- Lower half of a box for one wafer cassette, carried with two hands. Datum: box centre on the bench; x right, y rear, z up, in mm.
- Cassette: 143 long, 175 over top flanges, 155 high, 1.2 kg. H-bar rearward; its feet leave room for an 89 locator under round wafers.
- Lid skirt: 213 × 194 outside at z 45, 208 × 189 at z 133, 2 thick. Edge at z 45 ahead of y −57, z 133 behind y −8; raised 1.5 over the front's middle 102.
- Lid pins: 5 diameter, 4.4 across one flat, 23 long, at x ±57, y 106, z 133. They snap in.
- Latch slider: enters leftward, jaw top at z 42.2, y −100.5 to −97.5; must stop with its wing at x −42.8. Lifts with 30 N.
- Lid's latch rail, to be cleared: x −47 to 39, y −103 to −100.8, z 40.5 to 56.5. Its left end is cut away on a slant, from x −37 at z 40.5 to x −46.6 at z 52.
- Box below: ribs at x ±83 to ±94, 81 long, 6 high; studs at x ±74, y ±53.5, 4.5 diameter, 0.5 above its top.
- Washed often; 10 to 55 °C; 20,000 a year.

The base must locate a cassette, seat a stepped lid and offer two handholds. I injection mould it in polypropylene: it stands washing, and its give lets the hinge eyes snap.

The walls are 2 mm. A flange under the skirt is 2.5 mm thick, with a 5.5 mm lip inside it against dust. Each side recess is open downward, so it leaves the mould along the pull. Its roof is the handhold, and its foot clears the lower box's rib by about 0.5 mm at the front end and 1.1 mm elsewhere.

A rear pad and the front wall stand 146 mm apart at the floor, 3 mm more than the cassette. Both lean out above as lead-ins. Three hollow-topped ribs fit between the feet.

The hinge eyes have 5.25 mm bores and 3.9 mm mouths, so even the pin's 4.4 mm flat side has to snap through. Side cores form them.

At the front, a 42 mm keeper covers the slider's jaw. A 5° cam under it takes up 0.3 mm, and a tab at its left end stops the slider.

CAD program (build123d, mm):

```python
"""Base."""

from math import atan2, radians, tan
from build123d import *

WALL = 2
DRAFT, RIB_DRAFT, SHUT_DRAFT = 1, 0.5, 3
PLAY = 0.25  # at the slider and the hinge
FAR = 250  # past the box on every side
RIM_W, RIM_D, RIM_R, RIM_DRAFT = 213, 194, 17, 1.5
RIM_LOW, RIM_HIGH = 45, 133
KNEE_LOW, KNEE_HIGH, KNEE_R = -57, -8, 4
FLANGE_T = 2.5
LIP_H, LIP_GAP = 5.5, 0.5
FLANGE_LOW, FLANGE_HIGH = RIM_LOW - FLANGE_T, RIM_HIGH - FLANGE_T
FRONT = -RIM_D / 2
TUB_W, TUB_FRONT, TUB_REAR = 187, -75, 80
TUB_SIDE_DRAFT, TUB_END_DRAFT = 2.5, 5
DIMPLE_D, DIMPLE_DEPTH = 10, 1  # round the gate under the floor
TOP_Z = 190
CORNER_R = 12
FLOOR_R = 3.5
ROOT_R = 0.8
FIN_X, FIN_Y, FIN_Z, FIN_T = 104, 70, 32, 3.2
CASSETTE_L, CASSETTE_PLAY = 143, 1.5
PAD_Y = TUB_FRONT + WALL + CASSETTE_L + 2 * CASSETTE_PLAY
PAD_W, PAD_H, LEAD_IN = 80, 56, 13
FLARE_Z, FLARE_OUT = 28, 7  # the front wall leans out under the ledge, and steers the cassette home
GUIDE_X, GUIDE_T, GUIDE_H, GUIDE_TOP = 56, 2.5, 63, 76
FLOOR_RIB_L, FLOOR_RIB_T, FLOOR_RIB_H, FLOOR_RIB_DIP = 89, 1.5, 5, 3.5
FLOOR_RIBS, FLOOR_RIB_PITCH = 3, 46
GRIP_H, GRIP_R = 105, 4
GRIP_FRONT_DRAFT, GRIP_REAR_DRAFT = 12, 1
STACK_X = 83
STACK_L = 81
STACK_PLAY = 1
STUD_X = 74
STUD_Y = 53.5
POCKET_D = 12
DISH_DEPTH, DISH_DRAFT = 2, 60
PIN_D, PIN_FLAT, SNAP = 5, 0.6, 0.5
MOUTH_R, MOUTH_LEAD = 0.5, 20
HINGE_X, HINGE_Y, HINGE_Z, HINGE_W = 57, 106, RIM_HIGH, 23
LUG_T, LUG_R = 3, 5.5
LUG_DROP = 18
BRACE_SLOPE = 30
RAIL_Y = -103
RAIL_Z = 40.5
HOOK_GRIP = 1.7
TAB_Y = -111
KEEPER_Y, KEEPER_L, KEEPER_T = FRONT - 3.4, 42, 4
KEEPER_TAB_W, KEEPER_TAB_TAPER = 8, 12
GUSSET_T, GUSSET_H = 2.5, 5
CAM_L, CAM_RAMP = 18, 5  # under the keeper
NOTCH_W, NOTCH_H, NOTCH_DRAFT = 102, KEEPER_T - FLANGE_T, 45
SLIDER_X, SLIDER_W = -27, 26
WING_T = 2.5
WING_SPLAY = 7
WING_FLARE = 3


def lean(length, angle):
    return length * tan(radians(angle))


def wing_x(y, z):
    """From the slider's middle to the outside of a wing, at that y and z of the box."""
    return SLIDER_W / 2 + WING_T + lean(RAIL_Y - y, WING_FLARE) + lean(z - RAIL_Z, WING_SPLAY)


KEEPER_X = SLIDER_X - wing_x(RAIL_Y - PLAY, FLANGE_LOW) + lean(KEEPER_Y - RAIL_Y + PLAY, KEEPER_TAB_TAPER)


def upright(edges):
    return edges.filter_by(GeomType.LINE).filter_by(lambda e: abs((e % 0).Z) > 0.9)


def prism(plane, corners):
    """An outline run out both ways from its plane."""
    with BuildPart() as bar:
        with BuildSketch(plane):
            Polygon(*corners, align=None)
        extrude(amount=FAR, both=True)
    return bar.part


def frustum(xs, ys, zs, angles):
    """A block on xs by ys at zs[0]. Its left, right, front and rear faces lean out by angles as far as zs[1]."""
    left, right, front, rear = (lean(abs(zs[1] - zs[0]), angle) for angle in angles)
    with BuildPart() as block:
        add(prism(Plane.XZ, [(xs[0], zs[0]), (xs[1], zs[0]), (xs[1] + right, zs[1]), (xs[0] - left, zs[1])]))
        add(prism(Plane.YZ, [(ys[0], zs[0]), (ys[1], zs[0]), (ys[1] + rear, zs[1]), (ys[0] - front, zs[1])]), mode=Mode.INTERSECT)
    return block.part


def dish(d, inset):
    """What is taken out for a round seat with a floor of diameter d at z = 0, or for the bulge behind it."""
    r = (d + inset / 2) / 2
    with BuildPart() as cone:
        with Locations((0, 0, -inset)):
            Cone(r, r + lean(2 * DISH_DEPTH, DISH_DRAFT), 2 * DISH_DEPTH, align=None)
        fillet(cone.edges().sort_by(Axis.Z)[0], WALL + inset)
    return cone.part


def rib_section(plane, thick, root_z, angle=RIB_DRAFT):
    """An upright plate, end on to the plane, that thins both ways from root_z."""
    run = thick / 2 / lean(1, angle)
    return prism(plane, [(thick / 2, root_z), (0, root_z + run), (-thick / 2, root_z), (0, root_z - run)])


def under_rim(rise):
    """All that lies under the stepped rim line, offset by rise."""
    shift = rise * tan(atan2(RIM_HIGH - RIM_LOW, KNEE_HIGH - KNEE_LOW) / 2)
    low, high = RIM_LOW + rise, RIM_HIGH + rise
    with BuildPart() as room:
        with BuildSketch(Plane.YZ) as side:
            Polygon((-FAR, -FAR), (FAR, -FAR), (FAR, high), (KNEE_HIGH - shift, high), (KNEE_LOW - shift, low), (-FAR, low), align=None)
            fillet(side.vertices().sort_by(Axis.X)[2:4], KNEE_R)
        extrude(amount=FAR, both=True)
    return room.part


def rim(inset, bottom, top):
    """A plate that follows the stepped rim line, from bottom to top above it."""
    with BuildPart() as plate:
        with BuildSketch():
            RectangleRounded(RIM_W, RIM_D, RIM_R)
            offset(amount=lean(RIM_LOW, RIM_DRAFT) - inset)
        extrude(amount=TOP_Z, taper=RIM_DRAFT)
        add(under_rim(top), mode=Mode.INTERSECT)
        add(under_rim(bottom), mode=Mode.SUBTRACT)
    return plate.part


def tub(inset):
    """The base's body, or with inset = WALL the room in it."""
    x = TUB_W / 2 - inset
    grip_x, grip_half = STACK_X - STACK_PLAY - inset, STACK_L / 2 + STACK_PLAY + inset
    pad_y = PAD_Y + WALL - inset
    knee_y = pad_y + lean(PAD_H, DRAFT)
    ramp = [(pad_y, 0), (knee_y, PAD_H), (knee_y + lean(RIM_HIGH - PAD_H, LEAD_IN), RIM_HIGH)]
    flare_y = TUB_FRONT + inset - lean(FLARE_Z - inset, TUB_END_DRAFT)
    ledge_y = flare_y - FLARE_OUT
    front = [(TUB_FRONT + inset, inset), (flare_y, FLARE_Z), (ledge_y, RIM_LOW + WALL), (ledge_y - lean(TOP_Z - RIM_LOW, DRAFT), TOP_Z)]
    with BuildPart() as pad:
        add(frustum((-PAD_W / 2 - inset, PAD_W / 2 + inset), (0, RIM_D), (0, RIM_HIGH), (-SHUT_DRAFT, -SHUT_DRAFT, 0, 0)))
        add(prism(Plane.YZ, [(0, 0), *ramp, (0, RIM_HIGH)]), mode=Mode.SUBTRACT)
        fillet(upright(pad.edges().filter_by_position(Axis.Y, 0, RIM_D / 2)), WALL / 2 + inset)
    with BuildPart() as body:
        add(frustum((-x, x), (-RIM_D, TUB_REAR - inset), (inset, TOP_Z), (TUB_SIDE_DRAFT, TUB_SIDE_DRAFT, 0, TUB_END_DRAFT)))
        add(prism(Plane.YZ, [*front, (RIM_D, TOP_Z), (RIM_D, inset)]), mode=Mode.INTERSECT)
        fillet(upright(body.edges()), CORNER_R - inset)
        # Side recesses: handholds that also take the stacking ribs of the box below
        grip = frustum((grip_x, FAR), (-grip_half, grip_half), (0, GRIP_H + inset),
                       (-DRAFT, 0, -GRIP_FRONT_DRAFT, -GRIP_REAR_DRAFT))
        grip = grip.fillet(GRIP_R + inset, grip.faces().sort_by(Axis.X)[0].edges().sort_by(Axis.Z)[1:])
        add([grip, grip.mirror(Plane.YZ)], mode=Mode.SUBTRACT)
        mouth = upright(body.edges(Select.LAST)).sort_by(Axis.X)
        fillet(mouth[:2] + mouth[-2:], GRIP_R - inset)
        # Ramped pad for the cassette's H-bar
        add(pad.part, mode=Mode.SUBTRACT)
        fillet(body.faces().sort_by(Axis.Z)[0].edges(), FLOOR_R - inset)
        # Pockets over the studs of the box below
        with Locations((0, 0, DISH_DEPTH)), GridLocations(2 * STUD_X, 2 * STUD_Y, 2, 2):
            add(dish(POCKET_D, inset), rotation=(180, 0, 0), mode=Mode.SUBTRACT)
        # A dimple keeps the gate's stub off the bench
        with Locations((0, 0, DIMPLE_DEPTH)):
            add(dish(DIMPLE_D, inset), rotation=(180, 0, 0), mode=Mode.SUBTRACT)
    return body.part


def lip_room():
    """The room inside the lip, which is wider where the rim is low."""
    inset = 2 * WALL + LIP_GAP
    low = inset + lean(RIM_LOW, DRAFT)
    high = inset + lean(RIM_HIGH, DRAFT) + lean(RIM_HIGH - RIM_LOW, RIM_DRAFT)
    side = [(RIM_W / 2 - low, FRONT + low), (RIM_W / 2 - low, KNEE_LOW), (RIM_W / 2 - high, KNEE_HIGH), (RIM_W / 2 - high, RIM_D / 2 - high)]
    with BuildPart() as room:
        with BuildSketch() as plan:
            Polygon(*side, *[(-x, y) for x, y in reversed(side)], align=None)
            fillet(plan.vertices().group_by(Axis.Y)[0], RIM_R - low)
            fillet(plan.vertices().group_by(Axis.Y)[-1], RIM_R - high)
        extrude(amount=TOP_Z)
        draft(room.faces().filter_by(Axis.Z, reverse=True), Plane.XY, -DRAFT)
        add(under_rim(0), mode=Mode.SUBTRACT)
    return room.part


def socket():
    """Outline of a bore and its mouth, whose longer lip is at the rear."""
    bore, throat = (PIN_D + PLAY) / 2, (PIN_D - PIN_FLAT - SNAP) / 2
    side = [(throat, 0), (throat, bore), (throat + lean(LUG_R, MOUTH_LEAD), bore + LUG_R)]
    with BuildSketch() as keyhole:
        with Locations((HINGE_Y, HINGE_Z)):
            Circle(bore)
            with Locations((-PIN_FLAT / 2, 0)):
                Polygon(*side, *[(-y, z) for y, z in reversed(side)], align=None)
        fillet(keyhole.vertices().filter_by_position(Axis.Y, HINGE_Z + PLAY, HINGE_Z + bore - PLAY), MOUTH_R)
    return keyhole.sketch


def lug():
    """A springy open eye on a bracket."""
    tangent = Vector(HINGE_Y, HINGE_Z) + Vector(0, -LUG_R).rotate(Axis.Z, BRACE_SLOPE)
    with BuildPart() as plate:
        with BuildSketch(Plane.YZ):
            Polygon((TUB_REAR, FLANGE_HIGH), (TUB_REAR, FLANGE_HIGH - LUG_DROP), tangent,
                    (HINGE_Y - LUG_R, HINGE_Z), (HINGE_Y - LUG_R - FLANGE_T, FLANGE_HIGH), align=None)
            with Locations((HINGE_Y, HINGE_Z)):
                Circle(LUG_R)
            add(socket(), mode=Mode.SUBTRACT)
        extrude(amount=LUG_T, both=True)
        add(rib_section(Plane.XZ, LUG_T, HINGE_Z, DRAFT), mode=Mode.INTERSECT)
    return plate.part


def notch():
    """The step in the skirt's edge at the latch, which the base's sill fills."""
    return frustum((-NOTCH_W / 2, NOTCH_W / 2), (FRONT, TUB_FRONT), (RIM_LOW + NOTCH_H, FLANGE_LOW), (NOTCH_DRAFT, NOTCH_DRAFT, SHUT_DRAFT, 0))


def floor_rib():
    """A cross rib between the cassette's feet, hollow on top to clear the wafers."""
    x, y = FLOOR_RIB_L / 2, FLOOR_RIB_T / 2
    with BuildPart() as rib:
        add(frustum((-x, x), (-y, y), (0, FLOOR_RIB_H), (-LEAD_IN, -LEAD_IN, -DRAFT, -DRAFT)))
        with BuildSketch(Plane.XZ):
            with BuildLine():
                dip = SagittaArc((x, FLOOR_RIB_H), (-x, FLOOR_RIB_H), FLOOR_RIB_DIP)
                Line(dip @ 1, dip @ 0)
            make_face()
        extrude(amount=FLOOR_RIB_T, both=True, mode=Mode.SUBTRACT)
    return rib.part


wall_y = TUB_REAR - WALL / 2
tab_left, tab_tip = KEEPER_X - KEEPER_TAB_W, KEEPER_X - lean(KEEPER_Y - TAB_Y, KEEPER_TAB_TAPER)
gusset = prism(Plane.YZ, [(TAB_Y + WALL / 2, FLANGE_LOW), (KEEPER_Y, FLANGE_LOW - GUSSET_H),
                          (TUB_FRONT, FLANGE_LOW - 2 * GUSSET_H), (TUB_FRONT, FLANGE_LOW)])
guide = prism(Plane.YZ, [(PAD_Y, WALL), (wall_y, WALL), (wall_y + lean(GUIDE_TOP, TUB_END_DRAFT), GUIDE_TOP),
                         (PAD_Y + lean(GUIDE_H, DRAFT), GUIDE_H)])
fin = prism(Plane.XZ, [(STACK_X, FIN_Z), (FIN_X - lean(FLANGE_HIGH - FIN_Z, RIB_DRAFT), FIN_Z),
                       (FIN_X, FLANGE_HIGH), (STACK_X, FLANGE_HIGH)])
with BuildPart() as base:
    add(tub(0))
    add(under_rim(0), mode=Mode.INTERSECT)
    # Flange, lip, and the sill on which the skirt's step seats
    add(rim(0, -FLANGE_T, 0))
    fillet(base.edges(Select.NEW), ROOT_R)
    add(rim(WALL + LIP_GAP, 0, LIP_H))
    add(rim(0, 0, LIP_H) & notch())
    # Fins behind the side recesses
    with Locations((0, FIN_Y)), PolarLocations(0, 2):
        add(fin & rib_section(Plane.YZ, FIN_T, FLANGE_HIGH))
    # Hinge lugs
    with GridLocations(2 * HINGE_X, 0, 2, 1), GridLocations(HINGE_W - LUG_T, 0, 2, 1):
        add(lug())
    # Keeper, and the finger tab that stops the slider when latched
    with BuildSketch(Plane.XY.offset(FLANGE_LOW)):
        Polygon((tab_left, TUB_FRONT), (tab_left, TAB_Y), (tab_tip, TAB_Y), (KEEPER_X, KEEPER_Y),
                (KEEPER_X + KEEPER_L, KEEPER_Y), (KEEPER_X + KEEPER_L, TUB_FRONT), align=None)
    extrude(amount=KEEPER_T, taper=WING_SPLAY)
    fillet(upright(base.edges().filter_by_position(Axis.Y, TAB_Y, RAIL_Y)), WALL / 2)
    with Locations(((tab_left + tab_tip) / 2, 0)):
        add(gusset & rib_section(Plane.XZ, GUSSET_T, FLANGE_LOW, DRAFT))
    # A cam under the keeper takes up the jaw's play, and draws the lid down
    add(frustum((KEEPER_X, KEEPER_X + CAM_L), (KEEPER_Y, FRONT), (RAIL_Z + HOOK_GRIP, FLANGE_LOW), (0, 90 - CAM_RAMP, 0, 0)))
    add(tub(WALL), mode=Mode.SUBTRACT)
    add(lip_room(), mode=Mode.SUBTRACT)
    # Locators for the cassette's end and feet
    with GridLocations(2 * GUIDE_X, 0, 2, 1):
        add(guide & rib_section(Plane.XZ, GUIDE_T, WALL))
    with Locations((0, 0, WALL)), GridLocations(0, FLOOR_RIB_PITCH, 1, FLOOR_RIBS):
        add(floor_rib())

result = base.part
```
